- Lid over a wheel bay of a machinery skate, with two wheels below it. The treads should stay in view from above.
- Datum: the machine's centre line and the middle of the bay's length.
- It lies on a side plate, whose outer face is 275 mm out, and on two end walls, whose outer faces are 188 mm from the middle. The load plate's edge is 145 mm out and stands higher.
- M4 threads in the end walls' top edges: 210 mm out, 183 mm either side of the middle.
- Wheels: 170 to 260 mm out, centred 80.4 mm either side, tops 5 mm below the lid.
- A gear guard is attached underneath, with its flange 152 to 168 mm out.
- Feet, hands and damp floors. 600 a year.

Only 5 mm separate the lid from turning treads, so it has to be flat, with nothing formed downward over the wheels. A laser-cut sheet of 1.5 mm does that. I choose 304, brushed and blackened, because hands and wet shoes would wear through paint.

The sheet is 129 × 376 mm. It stays 0.5 mm inside the side plate's face and as far from the load plate, so it lifts straight off after two screws.

Two windows lie over the wheels and show the treads. Each is made of six slots, 3.5 × 60 mm, side by side at a pitch of 12 mm. They begin 178 mm out, which leaves 10 mm of sheet beside the guard's flange and keeps the area for its spot welds whole.

Open windows of 70 × 60 mm wouldn't protect hands: a finger would reach the turning tread 6.5 mm below the lid's face, and could be drawn in under the sheet. ISO 13857 asks for 2 mm behind a slot of up to 4 mm, but for 10 mm behind a wider one. At 3.5 mm the slots stay below that limit, even at their mouths, which the broken edges widen to 3.9 mm.

The edges of outline and windows are broken by 0.2 mm on both faces.

The part in CadQuery (millimetres):

```python
"""Side cover."""

import cadquery as cq

M4_CLEAR = 4.5
BRUSH_BREAK = 0.2  # brushed, on both faces of the large laser blanks
HALF_W = 275
HALF_L = 188
END_T = 10  # front and rear wall
COVER_T = 1.5
COVER_GAP = 0.5
SLOT, SLOTS, SLOT_PITCH = (60, 3.5), 6, 12  # in each window; if they were wider than 4, fingers could reach the treads
WINDOW_X, WINDOW_Y = 210, 81
END_SCREW_Y = HALF_L - END_T / 2

brushed = True

cover = (
    cq.Workplane("XY", origin=(WINDOW_X, 0, 0))
    .box(2 * (HALF_W - WINDOW_X - COVER_GAP), 2 * HALF_L, COVER_T, centered=(True, True, False))
    .edges("|Z")
    .fillet(1)
    .faces(">Z")
    .workplane(origin=(WINDOW_X, 0, 0))
    .rarray(SLOT_PITCH, 2 * WINDOW_Y, SLOTS, 2)
    .slot2D(*SLOT, angle=90)
    .cutThruAll()
)

# The square edges on both faces of the blank, along its outline and cut-outs; round holes are left out.
if brushed:
    cover = cover.faces("|Z").edges().chamfer(BRUSH_BREAK)

cover = (
    cover.faces(">Z")
    .workplane(origin=(WINDOW_X, 0, 0))
    .pushPoints([(0, -END_SCREW_Y), (0, END_SCREW_Y)])
    .hole(M4_CLEAR)
)

result = cover
```
